Hinges don't earth a painted steel door reliably. On this substation a flexible copper lead bridges each door's hinges, from the door sill to the door. The part asked for here is the terminal at either end of that lead.

- The lead is 6 mm² and 300 mm long. It ends in ring lugs for M6.
- Each lug is held by an M6 bolt, 12 mm long under a 14 mm washer, put in with a spanner from one side.
- The terminal sits on the inner face of 2 mm steel sheet. The sheet may not be pierced, because rain runs down its outside.
- On the sill, the face is only 40 mm high. At least 80 mm is free behind both faces.
- It must carry as much fault current as the lead, and the lug must touch bare metal.
- The lead flexes each time the door opens.
- Outdoor air, −30 to +40 °C.
- Four doors need two each: 2400 a year.

Two millimetres of sheet would give an M6 thread two turns, and the hole would let in rain. The thread therefore goes into a thicker piece that is welded to the inside.

A length of rolled angle, 40 × 40 × 6 mm, suits this. One leg is the foot on the sheet. The other stands out and is tapped M6 right through, which gives six turns. The hole is 20 mm from the sheet, so the 14 mm washer keeps 13 mm from it and a spanner fits.

The piece is 30 mm long and fits the 40 mm sill. Beside the thread, (30 − 6) × 6 = 144 mm² of steel remain. Steel conducts about a ninth as well as copper, so that equals 16 mm² of copper against the lead's 6.

S235 welds to the sheet. Sawing and tapping are all it takes. The face under the lug is kept free of paint, because the current enters there. Bare S235 rusts in outdoor air, though, and rust that crept under the lug would spoil the earth. The bare leg is therefore brushed bright and coated with contact grease just before the lug is bolted on. The bolt squeezes the grease out where the metals touch, and the rest keeps air and water from them. Grease ages, so it is renewed when the substation is serviced.

CAD program (CadQuery, mm):

```python
"""Earth tab, drawn on its side: x is upright on the sill and the door. Its foot is welded on y = 0; the lug lies on the tapped leg, which is kept free of paint and coated with contact grease."""

import cadquery as cq

LUG_W, LUG_T = 40, 6  # the rolled angle that the tab is sawn from
TAB_W = 30
TAB_HOLE = 20

# One leg lies under z = 0, the other hangs behind y = 0.
corners = [(0, 0), (0, -LUG_W), (LUG_T, -LUG_W), (LUG_T, -LUG_T), (LUG_W, -LUG_T), (LUG_W, 0)]

result = (
    cq.Workplane("YZ")
    .polyline(corners)
    .close()
    .extrude(TAB_W / 2, both=True)
    .faces(">Z")
    .workplane(origin=(0, TAB_HOLE, 0))
    .hole(6, LUG_T)
)
```
